When a positioning stage overruns, this piece must stop the table softly at either end: it absorbs 37 mJ while the drive keeps pushing with 170 N, and may give 1.2 mm at most. It sits on a lug of 3.5 x 20 mm with 1 mm corners, which hangs 2.8 mm down from a flat face 3.5 mm above the floor of a channel 30 mm wide, and its ends must meet their stops 7.25 mm each way from the lug's middle; one stop is a full face, the other a rib that rises 3 mm from the floor. It works near grease, indoors, must be replaceable without tools or glue, and 600 are needed a year.

The allowed travel fixes the stiffness: ½ k x 1.2² must hold 37 + 170 x 1.2 = 241 mJ, so k is at least 335 N/mm.

Each end has a pad 5.5 mm long, 26 mm wide and 2.5 mm thick. The lug backs only 20 mm of that width, so 20 x 2.5 = 50 mm² is counted. That needs a very hard NBR, about 95 Shore A, of about 46.2 MPa in compression, which gives 46.2 x 50/5.5 = 420 N/mm on the full face. At the rib only 2 mm of the thickness meets, for about 336 N/mm. This is close to the limit, so the sheet's stiffness must be tested. If no NBR sheet reaches it, polyurethane of 95 Shore A, which also withstands grease, is the next to test.

NBR withstands grease. The 2.5 mm sheet leaves 1 mm above the floor, so the buffer does not drag.

The slot is 0.2 mm smaller than the lug each way. The rubber grips by its own stretch and pulls off by hand. In the channel only 0.7 mm is free under the lug, so the piece that carries the lug must be unscrewed and taken out first. That takes a key, so the need for replacement without tools is missed. No other shape of buffer mends this: the stage must have the lug and its stops outside the channel, where a hand reaches them. A steel-rule die cuts outline and slot in one stroke, a cheap tool for 600 a year.

The model, in CadQuery:

```python
"""Buffer."""

import cadquery as cq

BUFFER_PAD, BUFFER_W, BUFFER_T, BUFFER_R, BUFFER_STRETCH = 5.5, 26, 2.5, 2.5, 0.2
LUG_L = 3.5
LUG_W = 20
LUG_R = 1
BUFFER_L = LUG_L + 2 * BUFFER_PAD

slot = (
    cq.Workplane("XY")
    .rect(LUG_L - BUFFER_STRETCH, LUG_W - BUFFER_STRETCH)
    .extrude(BUFFER_T)
    .edges("|Z")
    .fillet(LUG_R)
)

result = (
    cq.Workplane("XY")
    .rect(BUFFER_L, BUFFER_W)
    .extrude(BUFFER_T)
    .edges("|Z")
    .fillet(BUFFER_R)
    .cut(slot)
)
```
